- Closes the rear of a robot's base below its hood, and carries the two charging contacts.
- Datum: floor under the drive axle; x across, y rearward.
- The front cover ends at y 125, with its outside at x ±248. The hood's rim is at z 131 and its rear at y 406.
- The chassis plate's edge lies at x ±245 and y 393, from z 70 to 74, with R57 corners.
- Steel angles with M4 threads at z 95: at x ±80 on the inner face y 394, and at y 143 on the inner faces x ±246.
- Contacts: brass strips 100 x 16 mm at z 88 and 112, each on two M4 studs 70 mm apart. They charge a 25.6 V battery at the dock.
- Side panels snap into 12 mm holes at y 280, z 102.
- Shoes, mops and the dock knock against it. 50 a year.

The live contacts settle the material. In a metal skirt each strip and stud would need insulating; in ABS they bolt straight on, with 8 mm between the strips.

The shape is one band bent into a U, so it needs no mould. I rout the outline and all holes in 2 mm sheet while it is flat, as a laser melts ABS and draws hydrogen cyanide from it, then warm the two corners and bend them over a form to 60 mm outside radius. That follows the chassis plate with 1 mm to spare, so a low kick pushes the skirt against the plate's edge before it bends far. Above z = 74 mm only the four angles back it, and between them it gives more.

It stands from z = 66 to 130 mm: the lower edge covers the plate's edge, and the upper one stays 1 mm under the hood. At the sides it starts 1 mm behind the front cover. Four screws hold it, two at the back and two near its free ends, which would otherwise flap.

The model, in FreeCAD:

```python
"""Rear skirt."""

import math
import FreeCAD as App
import Part
from FreeCAD import Vector

SIDES = (-1, 1)
CLEAR = {3: 3.4, 4: 4.5, 5: 5.5, 6: 6.6, 8: 9}  # clearance holes
SEAM = 1
RAIL_X = 250
PEGS = ((80, 200), (280, 102))
GROMMET_HOLE = 12
SKIRT_Z, SKIN_T = 66, 2
BASE_HALF = 248
BASE_JOINT_Y = 125
HOOD_Z = 131
SKIRT_BACK, SKIRT_CORNER_R = 396, 60
CONTACT_HEIGHTS = (88, 112)
CONTACT_STUD_PITCH = 70
ANGLE_HOLE = 21
ANGLE_X = 80
ANGLE_Y = 143
PLATE_Z = 70
PLATE_T = 4
FLOOR = PLATE_Z + PLATE_T


def both(points):
    """Points of the right side, with their like on the left."""
    return [(side * x, y) for side in SIDES for x, y in points]


CONTACT_STUDS = [(side * CONTACT_STUD_PITCH / 2, h) for h in CONTACT_HEIGHTS for side in SIDES]

start = BASE_JOINT_Y + SEAM


def skin_points(inset):
    """Points from right to left along the U-shaped line that runs so far inside the outer face."""
    half, back, radius = BASE_HALF - inset, SKIRT_BACK - inset, SKIRT_CORNER_R - inset
    x, y = half - radius, back - radius  # centre of the corner
    d = radius * math.sqrt(0.5)
    right = [(half, start), (half, y), (x + d, y + d), (x, back)]
    left = [(-px, py) for px, py in reversed(right)]
    return [Vector(px, py, SKIRT_Z) for px, py in right + left]


outer = skin_points(0)
inner = skin_points(SKIN_T)[::-1]
edges = []
for points, following in ((outer, inner), (inner, outer)):
    edges += [
        Part.LineSegment(points[0], points[1]).toShape(),
        Part.Arc(points[1], points[2], points[3]).toShape(),
        Part.LineSegment(points[3], points[4]).toShape(),
        Part.Arc(points[4], points[5], points[6]).toShape(),
        Part.LineSegment(points[6], points[7]).toShape(),
        Part.LineSegment(points[7], following[0]).toShape(),
    ]
part = Part.Face(Part.Wire(edges)).extrude(Vector(0, 0, HOOD_Z - SEAM - SKIRT_Z))

holes = []
for d, (y, z) in ((GROMMET_HOLE, PEGS[1]), (CLEAR[4], (ANGLE_Y, FLOOR + ANGLE_HOLE))):
    holes.append(Part.makeCylinder(d / 2, 2 * RAIL_X, Vector(-RAIL_X, y, z), Vector(1, 0, 0)))
for x, z in CONTACT_STUDS + both([(ANGLE_X, FLOOR + ANGLE_HOLE)]):
    holes.append(Part.makeCylinder(CLEAR[4] / 2, 3 * SKIN_T, Vector(x, SKIRT_BACK + SKIN_T, z), Vector(0, -1, 0)))

result = part.cut(holes)
Part.show(result)
```
